- The door of a locked tool cupboard, hinged on the left, with no handle but its key. 300 a year.
- The opening is 470 x 405 mm. Sizes below are in mm from the opening's middle and the door's face.
- It turns on 6 mm pins, 214 left and 9 back. Bush flanges take 2.5 of the gap above and below.
- Flanges of the side walls stand 28 back, 223.5 to 243.5 to each side. The right one must stop the closed door.
- At 90 degrees, stops at top and bottom must hold it. Each is 8 high, from 48 to 80 right of the pivot, with its rear face 15.5 behind the pivot.
- Cam lock: 19 diameter, 16 over flats, cam reaching 40 from its axis and lying 30.2 back. It must hook the right flange by at least 5.
- 100 N on the open door's free edge.

A flat sheet would twist, so the door is a pan of 2 mm DC01 steel, 464 x 399 mm, laser cut, folded and coated red.

The returns differ in depth. The lock side's is 27.9 mm and lands on the wall's flange. The hinge side's is 17 mm, and its corner swings past the left flange with over 1 mm to spare. Top and bottom are 20 mm and carry the 6.3 mm pin holes. These lie under 2 mm from the bends, so they are cut small and drilled out after folding.

Top and bottom also widen into a quadrant with a tooth, which meets the stop about 54 mm from the pivot. At 100 N each tooth takes 100 x 446 / 54 / 2, about 410 N. With the door shut, the teeth hook behind the left flange.

The lock hole is 19.5 mm across and 16.5 mm over its flats, 38 mm from the edge, so the cam laps by 10.5 mm.

The single skin is the weak spot, and the 100 N sets its thickness. Where the returns meet the quadrants, 401 mm from the free edge, a 1.2 mm sheet would see 100 x 401 / 297 mm3, or 135 MPa, and a sharp corner there at least doubles it. DC01 can yield from 140 MPa, so that door would miss its load. In 2 mm it is 100 x 401 / 485 mm3, about 83 MPa. A 3 mm radius in the corner would still double that, to about 170 MPa, so the corner has 8 mm at top and bottom. That raises the 83 about 1.5 times, to 125 MPa, which leaves a tenth in hand. A larger radius would crowd the stop, which this one clears by 1 mm when the door is shut.

The model, in CadQuery:

```python
"""Door. Its face lies on z = 0, with the hinge at -x."""

import math

import cadquery as cq

T = 2  # 1.2 would yield beside the quadrants at 100 N
SEAM = 0.3  # gap where two flanges of a pan meet
FRONT_W, FRONT_H, GAP = 464, 131, 3
ROW = FRONT_H + GAP
LOCK_IN = 38  # from the door's edge
LOCK_D = 19
LOCK_FLAT = 16
LOCK_PLAY = 0.5  # in the door's hole, before it is coated
RAIL_D = 28  # from the fronts to the partitions; the lock's cam passes 1 behind their flange
PLATE_T = 3
DOOR_H = 3 * ROW - GAP
DOOR_D, DOOR_HEEL, DOOR_TOE = 20, 17, RAIL_D - 0.1  # its returns: top and bottom, at the hinge, and at the lock, where it meets the partition
PIVOT_IN, PIVOT_BACK = 18, 9  # from the door's edge and face
PIN_HOLE = 6.3  # drilled out after folding, as it lies close to the bend
QUADRANT_R, TOOTH_R, TOOTH_W = 46, 60, 10.5
CORNER_R = 8  # where a return meets its quadrant; clears the stop by 1 when the door is shut
THROAT_X, THROAT_Y = 7, 23  # a notch that clears the partition's front flange
STOP_Y = DOOR_D - PIVOT_BACK + 1.5 + PLATE_T  # its rear face
PIVOT_X = PIVOT_IN - FRONT_W / 2
LOCK_X = FRONT_W / 2 - LOCK_IN


def channel(plane, width, t, left, right):
    """Section of a folded channel that lies on its web."""
    return (
        cq.Workplane(plane)
        .moveTo(-width / 2, left)
        .lineTo(-width / 2, 2 * t)
        .tangentArcPoint((2 * t, -2 * t))
        .lineTo(width / 2 - 2 * t, 0)
        .tangentArcPoint((2 * t, 2 * t))
        .lineTo(width / 2, right)
        .lineTo(width / 2 - t, right)
        .lineTo(width / 2 - t, 2 * t)
        .tangentArcPoint((-t, -t))
        .lineTo(-width / 2 + 2 * t, t)
        .tangentArcPoint((-t, t))
        .lineTo(-width / 2 + t, left)
        .close()
    )


def pan(length, width, t, left, right, front, back):
    """A pan on z = 0 with four flanges of these heights, and a relief at each corner."""
    relief = 2.5 * t
    part = cq.Workplane("XY")
    for plane, along, across, low, high in (("XZ", width, length, left, right), ("YZ", length, width, front, back)):
        part = part.union(channel(plane, across, t, low, high).extrude(along / 2 - relief, both=True))
        for side, height in ((-1, low), (1, high)):
            flange = (
                cq.Workplane(plane)
                .center(side * (across - t) / 2, (relief + height) / 2)
                .rect(t, height - relief)
                .extrude(along / 2 - t - SEAM, both=True)
            )
            part = part.union(flange)
    return part


door = pan(FRONT_W, DOOR_H, T, DOOR_HEEL, DOOR_TOE, DOOR_D, DOOR_D)  # its corners keep the bends' reliefs

quadrant = (
    cq.Workplane("XZ", origin=(PIVOT_X, DOOR_H / 2, PIVOT_BACK))
    .moveTo(-THROAT_X, 0)
    .lineTo(QUADRANT_R, 0)
    .threePointArc((0, QUADRANT_R), (-STOP_Y, math.sqrt(QUADRANT_R**2 - STOP_Y**2)))
    .lineTo(-STOP_Y, TOOTH_R)
    .lineTo(-STOP_Y - TOOTH_W, TOOTH_R)
    .lineTo(-STOP_Y - TOOTH_W, THROAT_Y)
    .lineTo(-THROAT_X, THROAT_Y)
    .close()
    .extrude(T)
    .edges("|Y")
    .edges("not <Z")
    .fillet(2)
)
door = door.union(quadrant).union(quadrant.translate((0, T - DOOR_H, 0)))

# ease the corners between returns and quadrants, where the open door is stressed most
corner_x = PIVOT_X + math.sqrt(QUADRANT_R**2 - (DOOR_D - PIVOT_BACK) ** 2)
for side in (-1, 1):
    corner = (corner_x, side * (DOOR_H - T) / 2, DOOR_D)
    door = door.edges("|Y").edges(cq.NearestToPointSelector(corner)).fillet(CORNER_R)

# double-flat hole for a 19 mm cam lock
lock_hole = (
    cq.Workplane("XY")
    .center(LOCK_X, 0)
    .circle((LOCK_D + LOCK_PLAY) / 2)
    .extrude(T)
    .intersect(cq.Workplane("XY").center(LOCK_X, 0).rect(2 * LOCK_D, LOCK_FLAT + LOCK_PLAY).extrude(T))
)
pin_hole = cq.Workplane("XZ").center(PIVOT_X, PIVOT_BACK).circle(PIN_HOLE / 2).extrude(DOOR_H, both=True)

result = door.cut(lock_hole).cut(pin_hole)
```
